A transformer's low-voltage winding is copper foil that starts at the coil's bore. This conductor brings the start out over the coil and up to the L3 lead. 300 a year.

- Datum: the coil's axis at half height; x toward the bushings, z up.
- The foil starts on a tube of radius 134, 30° from x toward −y. The winding is 620 high.
- Way out: a slot over the coil, z 310 to 337, y −134 to 30, open at the top beyond x 190.
- Above z 345, clamping beams reach x 186.
- The 35 kV winding, radius 201 to 241, ends at z 290. Keep 34 mm from it.
- The lead is a 50 × 10 bar with its inner face at x 217. Its last lap is centred on y −104, z 523.
- A neutral bar passes at x 227, z 368 to 418.
- 1,339 A, in oil up to 100 °C.

I want no joint between the foil and the lead, so one copper bar runs all the way. At 50 × 10 mm it carries 1,339 / 500 = 2.7 A/mm².

It stands flat against the tube over the winding's full 620 mm, so the foil's whole edge can be joined to it. Above the winding it bends outward with its underside at z 325. That is 35 mm over the 35 kV winding, and leaves 2 mm under the slot's roof.

The start lies 30° round the coil, but the lead runs square to x. A kink in the flat stretch makes up the difference. There the bar narrows to 45.8 mm and carries 1,339 / 458 = 2.9 A/mm², over a few centimetres only. The kink is cut into the blank, so all bends are plain folds of 15 mm inside radius.

The last leg rises at x 207 to 217, 21 mm outside the beams and 10 from the neutral bar. It ends at z 548, level with the lead's top, for a 50 × 50 lap.

The part in FreeCAD (millimetres):

```python
"""Long phase tail."""

from math import cos, radians, sin

import FreeCAD as App
import Part
from FreeCAD import Vector

UP = Vector(0, 0, 1)
SIDES = (-1, 1)


def polar(radius, angle, centre=(0, 0)):
    return centre[0] + radius * cos(radians(angle)), centre[1] + radius * sin(radians(angle))


def row(count, pitch, middle=0):
    return [middle + (k - (count - 1) / 2) * pitch for k in range(count)]


DEPTH = 2000
MID_Y = DEPTH / 2
TANK_X = (-660, -46)
CORE_X = sum(TANK_X) / 2
CORE_Z = 862
OIL_GAP = 34  # from 35 kV to all else in the tank: 85 kV on test, at 2.5 kV a mm
FORMER_R = (131, 134)
LV_BUILD = 33
HV_BUILD = 40
LV_R = (FORMER_R[1], FORMER_R[1] + LV_BUILD)
HV_R = (LV_R[1] + OIL_GAP, LV_R[1] + OIL_GAP + HV_BUILD)
LIMB_PITCH = 2 * HV_R[1] + OIL_GAP
LIMB_Y = row(3, LIMB_PITCH)
LV_H = 620
LV_BUSHING_Y = row(4, 110, 435)
LEAD_W, LEAD_T, LEAD_X, LEAD_Z = 50, 10, -136, row(3, 65, 1320)  # the leads' plane, and the middles of star bar, L2 and L3
START_ANGLE = -30
TAIL_BEND = 15
TAIL_Y, TAIL_KNEE = LV_BUSHING_Y[1] - MID_Y - LIMB_Y[0], LV_H / 2 + TAIL_BEND


def strip(points, width, y=0):
    """A strip with its section through points (x, z), or (x, z, radius) at a rounded square corner, and its middle at y."""
    corners = [Vector(p[0], y - width / 2, p[1]) for p in points]
    edges = []
    here = corners[-1]
    for k, point in enumerate(points):
        corner = corners[k]
        if len(point) == 2:
            edges.append(Part.LineSegment(here, corner).toShape())
            here = corner
            continue
        radius = point[2]
        back = (corners[k - 1] - corner).normalize() * radius
        ahead = (corners[k + 1] - corner).normalize() * radius
        middle = corner + (back + ahead) * (1 - cos(radians(45)))
        edges.append(Part.LineSegment(here, corner + back).toShape())
        edges.append(Part.Arc(corner + back, middle, corner + ahead).toShape())
        here = corner + ahead
    return Part.Face(Part.Wire(edges)).extrude(Vector(0, width, 0))


top = LEAD_Z[2] + LEAD_W / 2 - CORE_Z

bar, face = LV_R[0] + LEAD_T, LEAD_X - CORE_X
first, last = bar + TAIL_BEND + 4, face - LEAD_T - TAIL_BEND - 4

start = strip([
    (bar, -LV_H / 2),
    (bar, TAIL_KNEE, TAIL_BEND),
    (first, TAIL_KNEE),
    (first, TAIL_KNEE + LEAD_T),
    (bar - LEAD_T, TAIL_KNEE + LEAD_T, TAIL_BEND + LEAD_T),
    (bar - LEAD_T, -LV_H / 2),
], LEAD_W)
start.rotate(Vector(0, 0, 0), UP, START_ANGLE)

crank = [polar(LEAD_W / 2, START_ANGLE - side * 90, polar(first, START_ANGLE)) for side in SIDES] + [(last, y) for y in row(2, LEAD_W, TAIL_Y)]
crank = [Vector(x, y, TAIL_KNEE) for x, y in crank]
link = Part.Face(Part.makePolygon(crank + crank[:1])).extrude(UP * LEAD_T)

riser = strip([
    (last, TAIL_KNEE),
    (face, TAIL_KNEE, TAIL_BEND + LEAD_T),
    (face, top),
    (face - LEAD_T, top),
    (face - LEAD_T, TAIL_KNEE + LEAD_T, TAIL_BEND),
    (last, TAIL_KNEE + LEAD_T),
], LEAD_W, TAIL_Y)

result = start.multiFuse([link, riser]).removeSplitter()
Part.show(result)
```
